The pressure hull of a 200 m underwater vehicle has two long tubes, each closed at both ends by plug-in spigots. Design the tube.

- Length between the neighbours' shoulders: 475 mm. Outside: flush with their 212.7 mm.
- Spigots: 205.35 mm across, 22 mm long. Each has an O-ring of 3.55 mm cord in a groove of 200 mm root, lying 8 to 13 mm from the tube's end. Free in its groove the ring is 207.2 mm across.
- Battery plates 203.5 mm across slide through the bore.
- Sea outside at 2.0 MPa, about 0.8 bar absolute inside; 72 kN of end compression.
- At least twice the working pressure before buckling.
- No more than 3.8 kg.
- Users must be able to line up the joints by eye.
- Salt water outside; 80 a year.

Buckling decides the wall. For 6061-T6, 475 mm long, 4 mm gives about 42 bar by the short-cylinder formula, just over twice the load; 3 mm gives about 20. A 5 mm wall would leave a 202.7 mm bore, too small for the battery plates. So the bore is 204.7 mm, and the tube weighs 3.3 kg.

It is made from drawn tube 220 × 10, chucked true to its bore so that the wall comes out even. That leaves 2.35 mm a side to bore out; an 8 mm wall would leave 0.35 mm, too little to clean up a drawn bore that is out of size or round. The tube is bored and honed from end to end, and the outside is turned.

Each end has a seal bore of 205.5 mm, 24 mm deep, which squeezes the O-ring by about a fifth. Its mouth opens to 207.9 mm over 3.3 mm, wider than the free ring, so the ring is not cut as the joint closes. The thin mouth lies outside the seal, with sea on both faces.

A groove 8 mm long and 0.4 mm deep marks the top at each end. The finished tube is anodised all over, 25 µm thick, and then painted on the outside only. Paint alone would not protect the mouth and the seal bore, which the sea wets as far as the O-ring, about 8 mm in: left bare, they would pit there and the joint would leak. The anodising narrows the bores by about 0.03 mm, which the fits allow.

CAD program (CadQuery, mm):

```python
"""Hull tube. Anodised all over, 0.025 mm thick, then painted on the outside only; the sizes are those before anodising."""

import cadquery as cq

EDGE = 0.5                                  # lead-in on turned edges
HULL_D = 212.7                              # 8 3/8 inch
HULL_BORE = 204.7                           # bored and honed from end to end; the 4 mm wall buckles at over 40 bar
AXIS_Z = HULL_D / 2
SEAL_BORE, SEAL_DEPTH = 205.5, 24
SEAL_MOUTH, SEAL_MOUTH_L = 207.9, 3.3       # the 20 degree lead-in; the largest ring is 207.2 across in its groove
HULL_L = 475
INDEX_L, INDEX_DEPTH = 8, 0.4               # centreline marks at the joints


def index_line(start, length):
    """A V-groove on top of the hull; at each joint the sections are turned until their lines meet."""
    vee = [(0, AXIS_Z - INDEX_DEPTH), (2 * INDEX_DEPTH, AXIS_Z + INDEX_DEPTH), (-2 * INDEX_DEPTH, AXIS_Z + INDEX_DEPTH)]
    return cq.Workplane("XY").workplane(offset=start).polyline(vee).close().extrude(length)


length = HULL_L

end = [(HULL_BORE / 2, SEAL_DEPTH + 1), (SEAL_BORE / 2, SEAL_DEPTH), (SEAL_BORE / 2, SEAL_MOUTH_L), (SEAL_MOUTH / 2, 0), (AXIS_Z - EDGE, 0), (AXIS_Z, EDGE)]
tube = (
    cq.Workplane("XZ")
    .polyline(end + [(r, length - z) for r, z in end[::-1]])
    .close()
    .revolve(360, (0, 0, 0), (0, 1, 0))
)
for start in (0, length - INDEX_L):
    tube = tube.cut(index_line(start, INDEX_L))

result = tube
```
